Needed: the driven pulley for a 28 V generator on a mower deck, 300 a year.

The engine runs at 2,600 rpm and carries a pulley of 140 mm datum diameter. The generator should turn at 3,500 to 3,800 rpm. One XPA 807 belt joins them, its middle 9 mm from the shoulder of the generator's shaft, with 214 mm between the shafts at the nominal setting; the generator swings to tension it.

The generator's shaft is 17 mm in diameter and 17.5 mm long from its shoulder, with a 5 × 5 mm key. A 24 mm washer and an M6 screw in its end clamp the pulley against the shoulder. Torque is about 8 N m. The belt's cover allows 59 mm of radius around the shaft. Air is dusty with clippings, and damp.

A datum diameter of 100 mm gives 2,600 × 140/100 = 3,640 rpm, in the middle of the range. The belt agrees: 2 × 214 + π × 120 + 40²/(4 × 214) = 807 mm.

The groove follows ISO 4183. On so small a pulley the belt bends sharply and its flanks narrow, so the groove is 34°, not the 38° of larger ones. It is 12.7 mm wide at the top and 13.8 mm deep, in a rim of 105.6 mm, which stays within the cover.

I turn it from C45, with groove and bore in one chucking so that they run true to each other. With the groove in its middle, the pulley is 18 mm wide, half a millimetre more than the shaft's length, so the washer clamps the pulley and not the shaft. The keyway is broached through. At 8 N m the key carries under 1 kN, so a plain solid disc is ample. Zinc plating keeps rust off the flanks.

The model, in FreeCAD:

```python
"""Generator pulley."""

import math
import FreeCAD as App
import Part
from FreeCAD import Vector

LEAD_IN = 0.5
GENERATOR_SHAFT = 17
PULLEY_WIDTH = 18
GENERATOR_PULLEY_D = 105.6
BELT_TOP = 12.7
GROOVE_DEPTH = 13.8
SMALL_GROOVE_ANGLE = 34


def turned(profile):
    """Revolves a profile of (diameter, z) about Z."""
    points = [Vector(d / 2, 0, z) for d, z in profile]
    section = Part.Face(Part.makePolygon(points + points[:1]))
    return section.revolve(Vector(0, 0, 0), Vector(0, 0, 1), 360)


def ring(outside, bore, z0, z1, edge=LEAD_IN):
    """The profile of a sleeve with chamfered ends."""
    return [(bore + 2 * edge, z0), (outside - 2 * edge, z0), (outside, z0 + edge), (outside, z1 - edge), (outside - 2 * edge, z1), (bore + 2 * edge, z1), (bore, z1 - edge),
            (bore, z0 + edge)]


def keyway(z0, z1, width, top):
    return Part.makeBox(top, width, z1 - z0, Vector(0, -width / 2, z0))


def pulley_profile(d, bore, angle):
    # One SPA/XPA groove, ISO 4183
    middle, slope = PULLEY_WIDTH / 2, math.tan(math.radians(angle / 2))
    groove = [(d, middle - BELT_TOP / 2), (d - 2 * GROOVE_DEPTH, middle - BELT_TOP / 2 + GROOVE_DEPTH * slope),
              (d - 2 * GROOVE_DEPTH, middle + BELT_TOP / 2 - GROOVE_DEPTH * slope), (d, middle + BELT_TOP / 2)]
    plain = ring(d, bore, 0, PULLEY_WIDTH)
    return plain[:3] + groove + plain[3:]


SMALL_KEY, SMALL_KEYWAY_TOP = 5, 10.8  # DIN 6885 A 5 x 5

pulley = turned(pulley_profile(GENERATOR_PULLEY_D, GENERATOR_SHAFT, SMALL_GROOVE_ANGLE))
pulley = pulley.cut(keyway(0, PULLEY_WIDTH, SMALL_KEY, SMALL_KEYWAY_TOP))

result = pulley
Part.show(result)
```
